Behind a pallet robot's turning deck lies a bay full of wiring, which must never touch the deck's skirt. Measured from the turning axis and the floor, with x to the rear and y to the robot's right, the skirt is 690 mm across and its lower edge moves between z = 170 and 250; the guard stands on two M4 standoffs with tops at z = 155, at (317, 250) and (317, −250), under a cover at z = 238 and over chassis plates that reach z = 152 at y = ±218. Two motor leads, 11.6 and 6 mm thick, come from under the deck and must be held down where they pass at y = 22, z = 138, in a rubber grommet for a 25 mm hole. It sees only the push of cables; 200 are needed a year.

The guard has to follow a round skirt, but a rolled shape isn't needed. Three flats with two folds of 25° touch a circle of radius 351, which keeps 6 mm from the skirt and needs only the press brake. The material is 2 mm DC01, zinc-plated.

The wall runs from z = 160 to 234. Its lower edge is 10 mm below the lowered skirt, so a lead can't slip under it into the skirt's path, and it still clears the chassis plates by 8 mm. The top stays 4 mm under the cover.

Two feet, 26 mm wide, fold outward onto the standoffs, away from the skirt. They are folded first, then the wings. Their 5.5 mm holes give the M4 screws play to set the gap.

A 40 mm wide tongue hangs from the middle flat down to z = 118. Its 25 mm hole takes the grommet and holds the motor leads below the skirt.

The model, in build123d:

```python
"""Cable guard. Fences the wiring at the rear off from the deck's skirt, and reaches 10 lower than the skirt does; its tongue holds the lift's leads down."""

import math
from build123d import *

WELL_R = 351
THICK_T = 10
CASTOR_H = 135
SHELF_TOP = CASTOR_H + THICK_T
GUARD_T, GUARD_BEND, GUARD_END, GUARD_TOP, GUARD_FOOT_W, GUARD_FOOT_L, GUARD_HOLE_OUT = 2, 25, 106, 234, 26, 49, 40
GUARD_PORT, GUARD_TONGUE = (22, 138), 40
STANDOFF_H = 10
CLEAR = {3: 3.4, 4: 4.5, 5: 5.5, 6: 6.6, 8: 9, 10: 11}
SIDES = (1, -1)


def polar(r, angle):
    return r * math.cos(math.radians(angle)), r * math.sin(math.radians(angle))


def around(r, angle, points):
    """Points given about a place r out at this angle, with their x pointing outward."""
    (c, s), (x0, y0) = polar(1, angle), polar(r, angle)
    return [(x0 + x * c - y * s, y0 + x * s + y * c) for x, y in points]


GUARD_R, GUARD_FOOT_AT = WELL_R + GUARD_T, GUARD_END - GUARD_FOOT_W / 2
GUARD_SCREWS = [(round(x), round(y)) for s in SIDES for x, y in around(GUARD_R, s * GUARD_BEND, [(GUARD_HOLE_OUT, s * GUARD_FOOT_AT)])]


def folded(thickness, *corners):
    """Section of folded sheet: its outside runs through the corners, with the metal on their left; the inside radius is one thickness."""
    line = [Vector(*c) for c in corners]
    left = [Vector(0, 0, 1).cross(b - a).normalized() * thickness for a, b in zip(line, line[1:])]
    inner = [line[0] + left[0], *(p + (a + b) / (1 + a.dot(b) / thickness ** 2) for p, a, b in zip(line[1:], left, left[1:])), line[-1] + left[-1]]
    face = Face(Wire.make_polygon(line + inner[::-1]))
    for p, q, a, b in zip(line[1:], inner[1:], left, left[1:]):
        for corner, r in zip((p, q) if a.cross(b).Z > 0 else (q, p), (2 * thickness, thickness)):
            face = face.fillet_2d(r, [face.vertices().sort_by_distance(corner)[0]])
    return face


BAY_PORT_D = 25
GUARD_Z = SHELF_TOP + STANDOFF_H
GUARD_EDGE, GUARD_HALF = GUARD_Z + 2.5 * GUARD_T, GUARD_R * math.tan(math.radians(GUARD_BEND / 2))


def guard_tongue(y, z):
    with BuildSketch() as tongue, Locations((y, z)):
        Rectangle(GUARD_TONGUE, GUARD_TONGUE, align=(Align.CENTER, Align.MIN))
        Circle(GUARD_TONGUE / 2)
        Circle(BAY_PORT_D / 2, mode=Mode.SUBTRACT)
    return tongue.sketch


half = [(GUARD_R, GUARD_HALF), *around(GUARD_R, GUARD_BEND, [(0, GUARD_END)])]
foot = folded(GUARD_T, (WELL_R, GUARD_EDGE + GUARD_T), (WELL_R, GUARD_Z), (GUARD_R + GUARD_FOOT_L, GUARD_Z))
with BuildPart() as guard:
    extrude(Plane.XY.offset(GUARD_EDGE) * folded(GUARD_T, *[(x, -y) for x, y in half[::-1]], *half), amount=GUARD_TOP - GUARD_EDGE, dir=(0, 0, 1))
    for s in SIDES:
        extrude(Plane.XZ.rotated((0, 0, s * GUARD_BEND)).offset(-s * GUARD_FOOT_AT) * foot, amount=GUARD_FOOT_W / 2, both=True)
    extrude(Plane.YZ.offset(WELL_R) * guard_tongue(*GUARD_PORT), amount=GUARD_T)
    with Locations(*[(x, y, GUARD_Z) for x, y in GUARD_SCREWS]):
        Hole(CLEAR[5] / 2)

result = guard.part
```
